At each end of a 600 mm bow, a hank of about 160 horsehairs has to be joined to an M3 thread that tensions it. The hank is bound to a round end 3.4 mm in diameter, the M3 thread arrives on the same axis and enters by 7 mm, and the steady pull is 30 N in a room whose humidity varies. Ten of these joints are needed a year, and a worn hank is replaced together with them.

Hair cannot be clamped evenly in so small a space, so I glue it into a socket. The socket is 3.5 mm in diameter and 7 mm deep, which leaves a thin film of glue round the bound end. Over that surface 30 N is 30 / (π × 3.4 × 7) = 0.4 MPa, low for any good adhesive.

From the other end an M3 thread runs 9 mm until it meets the socket. The screw uses 7 mm and has 2 mm to spare for adjustment before it touches the hair.

Brass bar of 5 mm leaves a 0.75 mm wall round the socket. The pull there is 30 N on 10 mm², or 3 MPa. Free-cutting brass takes the fine thread cleanly. The socket is bored on the bar and the thread cut after parting off, for a total length of 16 mm.

CAD program (CadQuery, mm):

```python
"""Ferrule."""

import cadquery as cq

EDGE = 0.3  # lead-in on every end and bore
HAIR_END_D = 3.5
FERRULE_D = 5
FERRULE_L = 16
FERRULE_BORE_L = 7

ferrule = (
    cq.Workplane("XY")
    .circle(FERRULE_D / 2)
    .circle(3 / 2)
    .extrude(FERRULE_L)
    .faces(">Z")
    .workplane(origin=(0, 0, FERRULE_L))
    .hole(HAIR_END_D, FERRULE_BORE_L)
    .faces("<Z or >Z")
    .edges()
    .chamfer(EDGE)
)

result = ferrule
```
